Three of these go into each light-curing unit, so 1,200 are needed a year. Each cools one LED board.
- Board: 76 x 38 mm, flat on the sink, giving off 8.4 W at most. Two M3 screws on its long axis, 33 mm either side of the centre, clamp board and sink to a 2 mm sheet wing.
- Wing: it lies behind the sink and has a slot 52 mm wide through which the sink may reach. The slot starts 19.5 mm from the board's centre on one long side and is open on the other.
- Air: a fan blows on the wing's far side. The air may be at 40 °C.
- Limit: a thermal cut-out near the LEDs can act from 76.5 °C.

Heat has to leave through the slot, so the fins stand in the middle and the ends stay flat. Aluminium 6063-T6 profile, sawn to 38 mm and drilled, gives that shape in two steps.

The 3 mm back is as long as the board. Nine fins, 1.5 mm thick and 14 mm high, stand 6 mm apart. They span 49.5 mm and pass the 52 mm slot with 1.25 mm to spare a side. Beyond them a flat land of 13 mm at each end rests on the wing and takes the screw.

The fins' sides measure 2 x 9 x 14 x 38 mm = 96 cm². With blown air taking about 40 W/m²K, 8.4 W raises the sink by some 22 K, to 62 °C in 40 °C air. That is an estimate to be tested, as the parts beside the LEDs run hotter than the sink.

The part in FreeCAD (millimetres):

```python
"""Heat sink."""

import FreeCAD as App
import Part
from FreeCAD import Vector

CLEAR = {3: 3.4, 4: 4.5}  # clearance holes
LAMP_L = 76
LAMP_W = 38
LAMP_SCREW_X = 33
SINK_T, FIN_T, FIN_H, FIN_PITCH, FINS = 3, 1.5, 14, 6, 9
SIDES = (-1, 1)

sink = Part.makeBox(LAMP_L, LAMP_W, SINK_T, Vector(-LAMP_L / 2, -LAMP_W / 2, 0))

fins = [
    Part.makeBox(
        FIN_T,
        LAMP_W,
        FIN_H,
        Vector((i - (FINS - 1) / 2) * FIN_PITCH - FIN_T / 2, -LAMP_W / 2, -FIN_H),
    )
    for i in range(FINS)
]

holes = [
    Part.makeCylinder(CLEAR[3] / 2, SINK_T + 2, Vector(s * LAMP_SCREW_X, 0, -1))
    for s in SIDES
]

result = sink.multiFuse(fins).cut(holes).removeSplitter()
Part.show(result)
```
